- Belt pulley for the two small drives in a welding robot's wrist: 24 teeth, HTD 3M, for a belt 6 mm wide.
- Datum: the shaft's shoulder. The belt runs from 5.5 to 11.5 mm.
- Each shaft is 8 mm across and ends 11.5 mm beyond the shoulder. It carries a key 3 mm wide and 8 mm long, centred at 6 mm and 1.2 mm proud, and an M3 thread in its end for a screw and a 26 mm washer.
- On two shafts the shoulder is solid, 11 mm across. On the third it is the inner ring of a ball bearing, 10.6 mm across, with the standing outer ring flush beside it.
- Peak 0.96 N m, reversing, up to 5,300 rpm. Dry, under a cover.
- Three per robot, 2,400 a year.

One pulley has to suit all three shafts, and the bearing is the awkward one. The pulley may touch only the inner ring, so its back has a nose 10.4 mm across and 0.5 mm high, which also works on the solid shoulders.

It is 12 mm long, 0.5 mm more than the shaft, so the end washer presses on the pulley and not on the shaft. That washer doubles as the outer belt flange. The inner flange is a separate steel ring, 26.2 mm outside, 16 mm inside and 0.8 mm thick. The grooves run at full depth right up to it, so a flange turned on the pulley would leave a hob no run-out and a shaper no undercut. An end mill could still cut them from the open end: they are 1.9 mm wide and 7 mm long, so a 1.5 mm cutter would have to reach 7 ÷ 1.5 = 4.7 times its diameter, which is common in aluminium. But it would cut groove by groove, which is slow for 2,400 a year. With the ring apart, the 16 mm hub runs on to the teeth at 5 mm. It lies 1.8 mm below the grooves, so the teeth can be hobbed right through; then the ring is pressed on from the back, over a 0.3 mm lead and against the teeth, with retaining compound. The program builds the pulley without its ring. The toothed length of 7 mm gives the belt 0.5 mm at each side.

The peak pulls the belt with 0.96 ÷ 0.0115 = 84 N, light enough for 6061-T6. If a tenth of that pushes the ring away from the teeth, its joint of π × 16 × 0.8 = 40 mm² bears 0.2 MPa, and retaining compounds hold more than 5. The key drives through a 3 mm keyway. Over it, 4.4 mm remain to the tooth grooves.

The part in build123d (millimetres):

```python
"""Pulley."""

import math
from functools import cache
from build123d import *

def top(z, x=0, y=0):
    return Plane((x, y, z), (1, 0, 0), (0, 0, 1))


def polar(r, angle):
    return r * math.cos(math.radians(angle)), r * math.sin(math.radians(angle))


def rect(x0, x1, y0, y1, r=0):
    return [(x0, y0, r), (x1, y0, r), (x1, y1, r), (x0, y1, r)]


BELT_PITCH = 3
PULLEY_TEETH = (24, 36)
PULLEY_L = 12
PULLEY_RIM = (4.2, 5)  # the flange ring's place on the hub; the teeth begin at its front
GROOVE_R, GROOVE_DEPTH, TIP_R = 0.95, 1.3, 0.3  # HTD 3M, for belt teeth 1.2 high
KEY_W = 3
KEY_WAY = 1.4
CUT = Mode.SUBTRACT


def outline(corners):
    """A face in XY through corners (x, y) or (x, y, radius)."""
    points, arcs = [Vector(*c[:2]) for c in corners], []
    for k, corner in enumerate(corners):
        p, r = points[k], corner[2] if len(corner) > 2 else 0
        a, b = (points[k - 1] - p).normalized(), (points[(k + 1) % len(points)] - p).normalized()
        half = math.radians(a.get_angle(b)) / 2
        arcs.append((p + a * (r / math.tan(half)), p + (a + b).normalized() * (r / math.sin(half) - r), p + b * (r / math.tan(half))) if r else (p,))
    edges = []
    for before, arc in zip(arcs[-1:] + arcs, arcs):
        if (arc[0] - before[-1]).length > 1e-6:
            edges.append(Edge.make_line(before[-1], arc[0]))
        if len(arc) == 3:
            edges.append(Edge.make_three_point_arc(*arc))
    face = Face(Wire(edges))
    return face if face.normal_at().Z > 0 else -face


def prism(plane, corners, height, draft=0, edge=0):
    """The outline drawn out from its plane (backward if negative), narrowing by the draft, its far edge rounded."""
    face, way = plane * outline(corners), plane.z_dir * height
    solid = Solid.extrude_taper(face if height > 0 else -face, way, draft) if draft else Solid.extrude(face, way)
    return solid.fillet(edge, solid.faces().sort_by(Axis(plane.origin, way))[-1].edges()) if edge else solid


def turned(shape):
    """A turned body from its outside and its bore, both listed with z rising."""
    outside = shape["outside"]
    inside = shape.get("inside") or [(0, outside[0][1]), (0, outside[-1][1])]
    revolve(Plane.XZ * outline(outside + inside[::-1]), Axis.Z)


def keyway(r, length):
    add(prism(top(0), rect(0, r + KEY_WAY, -KEY_W / 2, KEY_W / 2), length), mode=CUT)


def pulley_r(teeth):
    return teeth * BELT_PITCH / (2 * math.pi) - 0.38


def pulley_blank(teeth):
    """The hub stays below the grooves, so that a hob can run out over it; its lead takes the flange ring."""
    r, start = round(pulley_r(teeth), 2), PULLEY_RIM[1]
    return dict(outside=[(5.2, 0), (5.2, 0.5), (7.7, 0.5), (8, 0.8), (8, start), (r, start), (r, PULLEY_L)], inside=[(4.3, 0), (4, 0.3), (4, PULLEY_L)])


def pulley_section(teeth):
    """Round grooves that run into the rim on a tip radius."""
    r = round(pulley_r(teeth), 2)
    a, b, c = r - GROOVE_DEPTH + GROOVE_R, r - TIP_R, GROOVE_R + TIP_R
    spread = math.degrees(math.acos((a * a + b * b - c * c) / (2 * a * b)))
    groove, tip, rim = Vector(a, 0), Vector(polar(b, spread)), Vector(polar(r, spread))
    flank = groove + (tip - groove) * (GROOVE_R / c)
    crest = tip + (flank + rim - 2 * tip).normalized() * TIP_R
    across = lambda p: (p.X, -p.Y)
    arcs = [map(across, (rim, crest, flank)), (across(flank), (r - GROOVE_DEPTH, 0), flank), (flank, crest, rim), (rim, polar(r, 180 / teeth), polar(r, 360 / teeth - spread))]
    pitch = [Edge.make_three_point_arc(*arc) for arc in arcs]
    return Face(Wire([edge.rotate(Axis.Z, 360 * k / teeth) for k in range(teeth) for edge in pitch]))


@cache
def make_pulley(teeth=PULLEY_TEETH[0]):
    """The belt runs between the flange ring, pressed on after the teeth are cut, and the washer."""
    with BuildPart() as part:
        turned(pulley_blank(teeth))
        extrude(top(PULLEY_RIM[0]) * (outline(square(50, 0)) - pulley_section(teeth)), PULLEY_L, mode=CUT)  # right through
        keyway(4, PULLEY_L)
    return part.part


def square(w, r):
    return rect(-w / 2, w / 2, -w / 2, w / 2, r)


result = make_pulley()
```
